A fixed sleeve carries the focus shaft across a microscope's stand. Positions in mm run outward from the stand's middle, L left, R right.

- Stand: 22 bores, outer faces at L55 and R55; set screws at L43 and R43.
- Steel pinion shaft: 7.95, needs a bearing at the left. Its pinion, 12.5 across, enters from the right and sits at R20. There a rack 8 wide meets it from behind, tips 5.25 from the axis.
- Right knob's journal: brass, 13.97, R58 to R68.
- Left parts: M20 × 1 tension ring from L56.5; washer with a 2.8 wide tab reaching in to radius 5, L63; brass knob carrier, 12 bore, L65 to L70, pushed outward with 100 N through a 1 mm washer; gear on the shaft, from L73.55.
- Right parts: M20 × 1 lock collar from R56.5, which backs off 0.2 and mustn't touch the stand; tabbed washer, radius 7.2, R62.4; stop ring, 17 bore, R63.4 to R65.4.

Neither tabbed washer may turn. 1,000 yearly.

The steel shaft and the brass knob journal and carrier all turn on this sleeve, so I make it of brass C360, which machines freely and bears them without bushes at hand speed. Brass on brass can gall when dry, so journal and carrier are greased.

From the right, a 14 mm bore runs to L45. It takes the knob's journal and lets the pinion in with 0.75 mm all round. The last 28.5 mm is bored to 8 mm as the shaft's bearing. A window 10 mm wide, cut to 4.5 mm from the axis, admits the rack.

The outside is 21.97 mm in the stand and steps down at both ends, so that every part slides on: M20 × 1 threads, then 11.97 mm at the left and 16.9 mm at the right. The full diameter continues to R56.3, where the collar backs against it, 1.3 mm clear of the stand.

Milled slots 3 mm wide hold the washers' tabs. Clip grooves keep carrier and stop ring on. Outside the left groove 1.25 mm of metal remains, and the slot leaves 28 mm of its circumference: 100 / (28 × 1.25) = 2.9 MPa.

The part in CadQuery (millimetres):

```python
"""Focus sleeve. z runs along the shaft from the stand's middle: + is left (L), - is right (R). +x points to the rear, towards the rack."""

import cadquery as cq

HALF = 55
RACK_X = 20
RING_AT = 56.5
SLEEVE_END = 73.5
TENSION_AT = 62.3
CARRIER_END = 70
KEY_W, KEY_WAYS = 3, [(4.8, TENSION_AT + 0.5, SLEEVE_END), (6.5, -62, -68)]  # floor of each washer's slot, and the centres of its end rounds
LIMIT_AT = 63.4
EDGE = 0.3  # broken outside corners

# (diameter, z) up the outside, then down the bore
outline = [
    (16.9 - 2 * EDGE, -68), (16.9, -68 + EDGE), (16.9, -LIMIT_AT - 3),
    (16.2, -LIMIT_AT - 3), (16.2, -LIMIT_AT - 1.9),
    (16.9, -LIMIT_AT - 1.9), (16.9, -62),
    (20 - 2 * EDGE, -62), (20, -62 + EDGE), (20, -RING_AT - 1.3),
    (18.6, -RING_AT - 1.3), (18.6, 0.2 - RING_AT),
    (21.97 - 2 * EDGE, 0.2 - RING_AT), (21.97, 0.2 - RING_AT + EDGE),
    (21.97, HALF - EDGE), (21.97 - 2 * EDGE, HALF),
    (18.6, HALF), (18.6, RING_AT),
    (20, RING_AT), (20, TENSION_AT - 0.8 - EDGE), (20 - 2 * EDGE, TENSION_AT - 0.8),
    (11.97, TENSION_AT - 0.8), (11.97, CARRIER_END + 1 - EDGE), (11.97 - 2 * EDGE, CARRIER_END + 1),
    (10, CARRIER_END + 1), (10, CARRIER_END + 2.25),
    (11.97 - 2 * EDGE, CARRIER_END + 2.25), (11.97, CARRIER_END + 2.25 + EDGE),
    (11.97, SLEEVE_END - EDGE), (11.97 - 2 * EDGE, SLEEVE_END),
    (8 + 2 * EDGE, SLEEVE_END), (8, SLEEVE_END - EDGE), (8, -68 + 113),
    (14, -68 + 113), (14, -68),
]

sleeve = (
    cq.Workplane("XZ")
    .polyline([(d / 2, z) for d, z in outline])
    .close()
    .revolve(360, (0, 0, 0), (0, 1, 0))
)

sleeve = sleeve.cut(
    cq.Workplane("XY", origin=(4.5, 0, -RACK_X)).box(7.5, 24, 10, centered=(False, True, True))
)

for floor, start, end in KEY_WAYS:
    sleeve = sleeve.cut(
        cq.Workplane("YZ", origin=(floor, 0, (start + end) / 2))
        .slot2D(abs(end - start) + KEY_W, KEY_W, 90)
        .extrude(8)
    )

result = sleeve
```
